The camera tower of a store robot ends near the floor in a black sheet panel. This part frames the panel's lower end and holds it off the chassis.

Heights are from the floor, widths from the tower's middle, depths outward from the chassis edge.
- Chassis: two 12 mm plates with flush edges, at heights 30 to 42 and 217 to 229 mm. M4 threads in the edges at ±118 mm, heights 37.5 and 223 mm.
- Panel: 272 mm wide, 1.5 mm thick, its lower edge at 34 mm, with both lower corners cut off by 13 x 13 mm. Its back is 31 mm out beyond ±116 mm, and slopes in to 20 mm out at the middle. M4 screws at ±126 mm, heights 70 and 205 mm, undone for service.
- The skirt beside it leaves an opening 282 mm wide.
- Nothing above 232 mm: a laser beam passes there.
- Keep ±100 mm clear above 55 mm for a camera and cables.
- A foot may push the panel with 50 N.
- 150 a year.

The shape is an open U with a thin rim, a flange behind it and lugs standing inside. At 150 a year a mould would not pay, and milling would waste nearly the whole block, so I print it in PA12 powder, which needs no supports under the lugs.

The rim is 280 mm wide and 3 mm thick, and leaves 1 mm to the skirt and 1 mm to the panel's straight edges. It stands 34 mm out, 1.5 mm past the panel's face, so the sheet's edge is shielded. Its lower corners are rounded by 18 mm, and it stops at 232 mm. That rounding leaves nearly 1 mm to the panel's cut corners. With 22 mm it would be only 0.3 mm, and a print of this size may be off by as much.

A 4 mm flange lies on the plates' edges with four 4.5 mm holes. Its middle is open over 210 mm for camera and cables. Four lugs, 18 x 12 mm, reach out to the panel's back. Their 5 mm holes take heat-set M4 inserts, since threads in nylon would wear with repeated service.

CAD program (CadQuery, mm):

```python
"""Foot frame. The tower's end below the laser beam: a U-shaped rim with a flange for the plates' edges and lugs for the panel.

x points outward, with the chassis edge at x = 246; y is from the tower's middle, and z from the floor.
"""

import cadquery as cq

WALL = 3  # formed covers
SKIRT_Z = 30
SKIRT_TOP = 232
TOWER_OUT = 280
TOWER_HALF = 140
FACE_T = 1.5
FACE_SCREW_Y = 126
FOOT_SCREW_Z = (70, 205)
PLATE_T = 12
BASE_Z = SKIRT_Z
DECK_Z = SKIRT_TOP - WALL - PLATE_T
PLATE_EDGE_X = 246
FOOT_FRAME_SCREWS = [(y, z) for y in (-118, 118) for z in (BASE_Z + 7.5, DECK_Z + PLATE_T / 2)]
SIDES = (1, -1)


def rounded(size, at, x0, x1):
    """A prism along x of a rounded rectangle (width, height, radius) about a point in (y, z)."""
    width, height, radius = size
    return (
        cq.Workplane("YZ", origin=(x0, *at))
        .rect(width, height)
        .extrude(x1 - x0)
        .edges("|X")
        .fillet(radius)
    )


def grown(size, by):
    return (size[0] + 2 * by, size[1] + 2 * by, size[2] + by)


size = (2 * TOWER_HALF, 400, 18)  # a larger radius would come too near the panel's cut corners
middle = (0, SKIRT_Z + size[1] / 2)
seat = TOWER_OUT - FACE_T - 1.5

frame = (
    rounded(size, middle, PLATE_EDGE_X, TOWER_OUT)
    .cut(rounded(grown(size, -WALL), middle, PLATE_EDGE_X + 4, TOWER_OUT))
    .cut(rounded((size[0] - 70, size[1] - 36, 8), middle, PLATE_EDGE_X, TOWER_OUT))
)
above = cq.Workplane("XY", origin=(TOWER_OUT, 0, SKIRT_TOP)).rect(200, 400).extrude(size[1])
frame = frame.cut(above)

for side in SIDES:
    for z in FOOT_SCREW_Z:
        frame = frame.union(rounded((18, 12, 3), (side * (FACE_SCREW_Y + 3), z), PLATE_EDGE_X, seat))

inserts = (
    cq.Workplane("YZ", origin=(seat, 0, 0))
    .pushPoints([(side * FACE_SCREW_Y, z) for side in SIDES for z in FOOT_SCREW_Z])
    .circle(5 / 2)  # heat-set inserts M4
    .extrude(-10)
)
screws = (
    cq.Workplane("YZ", origin=(PLATE_EDGE_X, 0, 0))
    .pushPoints(FOOT_FRAME_SCREWS)
    .circle(4.5 / 2)
    .extrude(5)
)

result = frame.cut(inserts).cut(screws)
```
